On the upper arm of a Mars rover's manipulator, a flat cable 25 mm wide folds away under the tube. At two places just beside the fold only its upper edge can be held.

At each place the cable lies on a support 4 mm wide. The support has one ear beside the cable's edge, with an M1.6 thread for a screw 5 mm long. The thread's centre is 2 mm outside the edge, and the ear ends 2.5 mm beyond that centre. The ear's face is 0.2 mm lower than the cable's.

Provide the piece that the screw pulls down on the cable. More than 10 mm in from the edge, the cable must stay free to fold. The only load is the cable's own spring, and nothing may cut into the strips. We need four a year.

A single finger under one screw holds the edge and leaves the fold alone. It is 12 mm long: 2.5 mm lies behind the screw's centre, flush with the ear, and 9.5 mm in front. That covers 7.5 mm of the cable, inside the 10 mm allowed.

It is 4 mm wide, like the support below, so the strips are pinched between equal faces. The ends are fully round and the piece is tumbled, because a sharp corner could cut the strips.

Aluminium sheet 1 mm thick is enough for a spring load. With the 0.2 mm gap over the ear, it leaves the 5 mm screw at least 3.8 mm of thread there. The ear sits 0.2 mm low, so the finger presses on the cable first. The hole is 1.8 mm, clear of the M1.6 screw. Outline and hole are laser-cut in one pass.

CAD program (FreeCAD, mm):

```python
"""Edge bar. A finger over the strip's edge; origin on its screw."""

import FreeCAD as App
import Part
from FreeCAD import Vector

CLEAR = {1.6: 1.8, 2: 2.4, 3: 3.4, 4: 4.5, 5: 5.5}
EDGE_BAR_L = 12
SADDLE_T = 4
SADDLE_HOLES = 29
SADDLE_L = 34
BAR_T = 1

mid = (EDGE_BAR_L - SADDLE_L + SADDLE_HOLES) / 2
r = SADDLE_T / 2
x0 = mid - EDGE_BAR_L / 2  # rounded ends
x1 = mid + EDGE_BAR_L / 2

a = Vector(x0 + r, -r, 0)
b = Vector(x1 - r, -r, 0)
c = Vector(x1 - r, r, 0)
d = Vector(x0 + r, r, 0)
outline = Part.Wire([
    Part.LineSegment(a, b).toShape(),
    Part.Arc(b, Vector(x1, 0, 0), c).toShape(),
    Part.LineSegment(c, d).toShape(),
    Part.Arc(d, Vector(x0, 0, 0), a).toShape(),
])
bar = Part.Face(outline).extrude(Vector(0, 0, BAR_T))
bar = bar.cut(Part.makeCylinder(CLEAR[1.6] / 2, BAR_T + 2, Vector(0, 0, -1)))

result = bar
Part.show(result)
```
